- Left side wall of a parts feeder 1,070 mm long; it closes the machine and carries half of the hopper.
- Datum: table z = 0, feeder's front y = 0, centreline x = 0. The wall's outer face is at x = −131.
- Base plate: top at z = 12, M5 threads at x = −111, y = 50, 370, 700 and 1,020.
- End panels: M4 nuts behind the wall, 15 mm from each end, at z = 25 and 140.
- Hopper bracket: lies on the outside, with M4 screws at y = 664 and 964, z = 135. It brings half of a 3 kg hopper and about 20 N sideways.
- Tray: its edge is at x = −119, z = 150 to 160. It jumps up to 21 mm at the front. A rim overhangs it from z = 180.
- An M4 bonding screw from outside at y = 395, z = 30.
- Workshop air and plastic dust; 200 a year.

One bent sheet does the whole job: 2 mm DC01, laser-cut, folded twice and coated. The foot turns 28 mm inward over the base plate, so the M5 heads stand 20 mm from the outer face, clear of the bend.

A flat top edge more than a metre long would be slack and sharp. I fold it inward as a lip at z = 168, below the tray's rim. The jumping tray passes the lip's level, so the lip is 11 mm wide and ends at x = −120, 1 mm short of the tray's edge. The top bend has a 4 mm inside radius, the foot 2 mm.

The bracket and bonding screws come from outside, where nobody can hold a nut behind the wall. Their three holes are 5.4 mm, for M4 nuts pressed into the sheet. The bonding strap's lug needs bare steel, so the outer face is masked 12 mm wide round its hole before coating. The end panels bring their own nuts, so those four holes are plain 4.5 mm clearance.

CAD program (OpenSCAD, mm):

```openscad
// Left panel.

$fn = 96;
eps = 0.01;

CLEAR_4 = 4.5;
CLEAR_5 = 5.5;
CLINCH_4 = 5.4;  // hole for an M4 self-clinching nut
FEEDER_WIDTH = 262;
FEEDER_LENGTH = 1070;
BED_T = 12;
SIDE_TOP = 168;
SHEET = 2;
SIDE_FOOT = 28;
SIDE_LIP = 11;
SIDE_RADIUS = 4;
SIDE_FOOT_HOLES = [for (y = [50, 370, 700, 1020]) [111, y]];
END_HOLES = [[15, 25], [15, 140]];
BOND_AT = [395, 30];  // the screw for the cell's bonding strap
HOPPER_Y = [584, 1044];
HOPPER_MID = (HOPPER_Y[0] + HOPPER_Y[1]) / 2;
BRACKET_HOLES = [150, 135];

function arc(centre, r, from, to, steps = $fn / 4) =
    [for (i = [0:steps])
        let (a = from + (to - from) * i / steps)
        centre + r * [cos(a), sin(a)]];

// Holes through an upright sheet with a face at x; spots give y and z
module wall_holes(x, spots, d) {
    for (s = spots)
        translate([x, s[0], s[1]])
            rotate([0, 90, 0])
                cylinder(d = d, h = 2 * (SHEET + eps), center = true);
}

// The folded sheet's section, drawn in x and z
module side_section() {
    x = FEEDER_WIDTH / 2;
    foot_r = 2 * SHEET;
    lip_r = SIDE_RADIUS + SHEET;
    foot_bend = [x - foot_r, BED_T + foot_r];
    lip_bend = [x - lip_r, SIDE_TOP - lip_r];

    polygon(concat(
        [[x - SIDE_FOOT, BED_T]],
        arc(foot_bend, foot_r, -90, 0),
        arc(lip_bend, lip_r, 0, 90),
        [[x - SIDE_LIP, SIDE_TOP], [x - SIDE_LIP, SIDE_TOP - SHEET]],
        arc(lip_bend, SIDE_RADIUS, 90, 0),
        arc(foot_bend, SHEET, 0, -90),
        [[x - SIDE_FOOT, BED_T + SHEET]]
    ));
}

module side_panel() {
    x = FEEDER_WIDTH / 2;
    difference() {
        translate([0, FEEDER_LENGTH, 0])
            rotate([90, 0, 0])
                linear_extrude(FEEDER_LENGTH)
                    side_section();

        for (s = SIDE_FOOT_HOLES)
            translate([s[0], s[1], BED_T - eps])
                cylinder(d = CLEAR_5, h = SHEET + 2 * eps);

        wall_holes(x, [for (e = END_HOLES, y = [e[0], FEEDER_LENGTH - e[0]]) [y, e[1]]], CLEAR_4);
        wall_holes(x, [for (s = [-1, 1]) [HOPPER_MID + s * BRACKET_HOLES[0], BRACKET_HOLES[1]]], CLINCH_4);
    }
}

difference() {
    mirror([1, 0, 0]) side_panel();
    wall_holes(-FEEDER_WIDTH / 2, [BOND_AT], CLINCH_4);
}
```
